On a sprung landing leg a 30 mm tube sinks toward the skid, and a cup must keep grit and grass out of that gap. The leg's top leans 14.5° toward the aircraft's middle, square to the skid's length. Heights are along the leg from the skid's axis: the tube's end stands at 39 mm and sinks to 15. The cup is bonded to a fitting below, on a spigot 30.4 mm across from 11 to 15 mm; the fitting is 35 mm across, with two flanks that face away from the skid's length, 15.9 mm from the middle at height 11 and spreading at 15°. It carries no load but meets mud, rain and knocks, and may reach up to 50 mm. Two legs on each of 100 aircraft make 200 a year.

With no load to carry, the cup can be plastic. PA12 is tough against knocks, and powder printing makes bore, flanks and drain in one go, without a tool for 200 pieces.

The bore is 30.6 mm. That leaves 0.1 a side on the spigot for glue, and 0.3 round the sinking tube, so the tube doesn't rub when it is central. Powder printing can leave such a bore 0.3 too small, and it then won't go over the spigot, so each is gauged and a tight one opened to 30.6 before it is bonded. The outside is 35 mm, flush with the fitting, for a wall of 2.2.

The top is at 43 mm, 4 above the tube's end at rest, so the gap is always covered. Sand finer than the 0.3 mm ring round the tube still gets in, and the cup needs rinsing after work on such ground. The two flanks carry on those of the fitting and run out at about 17 mm. They leave only 0.6 mm of wall at the very foot, where the spigot backs it. A 2 mm hole just above the spigot lets water out. It belongs on the inner side, which the leg's lean makes the lowest. The cup also goes on the other way round, so the hole must be turned inward when the cup is bonded.

The model, in build123d:

```python
"""Tee skirt. The cup on the tee, which is the fitting below; the leg sinks into it."""

import math
from build123d import *

STANDING = (Align.CENTER, Align.CENTER, Align.MIN)
X, Y, Z = Vector(1, 0, 0), Vector(0, 1, 0), Vector(0, 0, 1)


def polar(radius, angle):
    return radius * math.cos(math.radians(angle)), radius * math.sin(math.radians(angle))


def turn(point, angle, origin=(0, 0)):
    """A point of a sketch, turned about its origin and then moved there. A corner radius is kept."""
    cos, sin = polar(1, angle)
    return (origin[0] + point[0] * cos - point[1] * sin, origin[1] + point[0] * sin + point[1] * cos, *point[2:])


def outline(points, plane=Plane.XY):
    """A closed sketch through (u, v) or (u, v, corner radius)."""
    area = sum(a[0] * b[1] - a[1] * b[0] for a, b in zip(points, [*points[1:], points[0]]))
    with BuildSketch(plane) as flat:
        Polygon(*(p[:2] for p in points[:: 1 if area > 0 else -1]), align=None)
        for u, v, radius in (p for p in points if len(p) > 2):
            fillet(flat.vertices().sort_by_distance((u, v, 0))[0], radius)
    return flat.sketch


def spin(profile, mode=Mode.ADD):
    """Revolves a half section of (radius, z)."""
    revolve(outline(profile, Plane.XZ), Axis.Z, mode=mode)


def prism(points, axis, start, end, mode=Mode.ADD):
    """Extrudes an outline of (y, z) along "x", of (x, z) along "y" or of (x, y) along "z"."""
    plane, way = {"x": (Plane.YZ.offset(start), X), "y": (Plane.XZ.offset(-start), Y), "z": (Plane.XY.offset(start), Z)}[axis]
    extrude(outline(points, plane), end - start, dir=way, mode=mode)


def bosses(points, way, d, length, mode=Mode.ADD):
    with Locations(*(Plane(p, z_dir=way).location for p in points)):
        Cylinder(d / 2, length, align=STANDING, mode=mode)


def holes(points, way, d, depth):
    bosses(points, way, d, depth, Mode.SUBTRACT)


LEG_D = 30
STEM_TOP = 106
TEE_STEP = 11
TEE_SPIGOT = 15
SLEEVE_D = 35
TEE_TOP, TEE_EYE, SKIRT_BORE = 43, 12.5, LEG_D + 0.6


def cut_cheeks():
    """Trims the two flanks, in line with those of the fitting below."""
    flank = 15
    toe = TEE_EYE * math.tan(math.radians(45 - flank / 2))
    half = [(toe, -TEE_EYE, TEE_EYE - 0.5), turn((0, 2 * STEM_TOP), -flank, (toe, -TEE_EYE))]
    prism([*half, *((-p[0], *p[1:]) for p in reversed(half))], "x", -SLEEVE_D, SLEEVE_D, Mode.INTERSECT)


with BuildPart() as skirt:
    spin([(SKIRT_BORE / 2, TEE_STEP), (SLEEVE_D / 2, TEE_STEP), (SLEEVE_D / 2, TEE_TOP - 0.6), (SLEEVE_D / 2 - 0.6, TEE_TOP), (SKIRT_BORE / 2, TEE_TOP)])
    cut_cheeks()
    holes([(0, 0, TEE_SPIGOT + 1)], -Y, 2, SLEEVE_D)  # drain, on the side to which the leg leans

result = skirt.part
```
